This is the piece an electrician leaves out to raise a pendant by 40 to 45 mm. It sits at the top of the hanging rod.

Its upper end takes a spigot, M13 × 1 and 15 mm long, under a 20 mm collar. Its lower end takes half of a 30 mm long M13 × 1 threaded tube; the other half sits in the next rod, which is 16 mm across and should look like one rod with this piece. The two threaded neighbours must not meet inside. A 5 mm wire sleeve passes through.

The load test pulls with 320 N. The joints are made up on site by hand. It hangs at eye-catching height in a dry room, in brass-coloured metalwork. Quantity: 1,500 a year.

A sawn length of mild steel tube does the whole job. I take 16 mm outside, to run on from the next rod, with a 2 mm wall. That leaves a 12 mm bore, the core size for M13 × 1, so the tube is tapped as it comes, with no boring first.

The length is 42 mm, inside the step that was asked for. Each end is tapped 17 mm deep, 2 mm more than its neighbour enters, so the faces close before the threads run out. The two neighbours' ends stay 12 mm apart.

Both ends are alike, so it can't be fitted upside down.

Under the thread the wall is 1.5 mm: 320 N / 68 mm² = 4.7 MPa. The size follows from the thread and the look, not from strength. Brass plating matches it to the rest.

The model, in CadQuery:

```python
"""Short rod."""

import cadquery as cq

M13 = 13
ROD_TAP = 17
ROD_D, ROD_WALL, SHORT_ROD = 16, 2, 42


def ring(outside, bore, height):
    return cq.Workplane("XY").circle(outside / 2).circle(bore / 2).extrude(height)


length = SHORT_ROD

rod = (
    ring(ROD_D, ROD_D - 2 * ROD_WALL, length)
    .faces(">Z")
    .workplane()
    .hole(M13, ROD_TAP)  # M13 x 1
    .faces("<Z")
    .workplane()
    .hole(M13, ROD_TAP)
)

result = rod
```
